Where each gearmotor of our tracked robot bolts to the hull, water must stay out. A drive housing's flat Ø92 flange is drawn against the inside of the hull's side by four M6 screws on a 75 mm circle. Its Ø56 tube passes out through a 56.3 mm hole in that side. Seal the joint between flange and sheet.

The same screws carry the gearbox, so the joint must not become springy: allow no more than 0.5 mm between the faces once tightened. Expect rain and mud outside, and perhaps a film of gear oil inside. Quantity: 40 a year.

The joint has to seal without letting the gearmotor rock, so the gasket is thin: 0.5 mm sheet, squeezed to about 0.4. A thick soft ring would keep settling and slacken the screws.

NBR withstands the gear oil that may reach it. Forty a year don't pay for a cutting die, so they're laser-cut from sheet.

The outside matches the flange at 92 mm and so uses its whole face. The bore is 56.5 mm, which clears the tube by 0.25 mm all round, so the rubber isn't rucked up as it slides on. Four 6.6 mm holes on the 75 mm circle pass the screws. They leave about 6 mm of rubber towards the bore and 5 mm towards the rim, so there is a closed sealing band on both sides of each screw.

The model, in CadQuery:

```python
"""Drive gasket."""

import math
import cadquery as cq


def polar(origin, length, angle):
    return origin[0] + length * math.cos(math.radians(angle)), origin[1] + length * math.sin(math.radians(angle))


GEARBOX_PCD = 75
DRIVE_FLANGE_D = 92
DRIVE_TUBE_D = 56
DRIVE_GASKET_T = 0.5
CLEAR = {3: 3.4, 4: 4.5, 5: 5.5, 6: 6.6, 8: 9, 10: 11}


def bolt_circle(diameter, count=4, start=45):
    return [polar((0, 0), diameter / 2, start + k * 360 / count) for k in range(count)]


bore = DRIVE_TUBE_D + 0.5
holes = bolt_circle(GEARBOX_PCD)
hole = CLEAR[6]
thick = DRIVE_GASKET_T

result = (
    cq.Workplane("XY")
    .circle(DRIVE_FLANGE_D / 2)
    .circle(bore / 2)
    .pushPoints(holes)
    .circle(hole / 2)
    .extrude(thick)
)
```
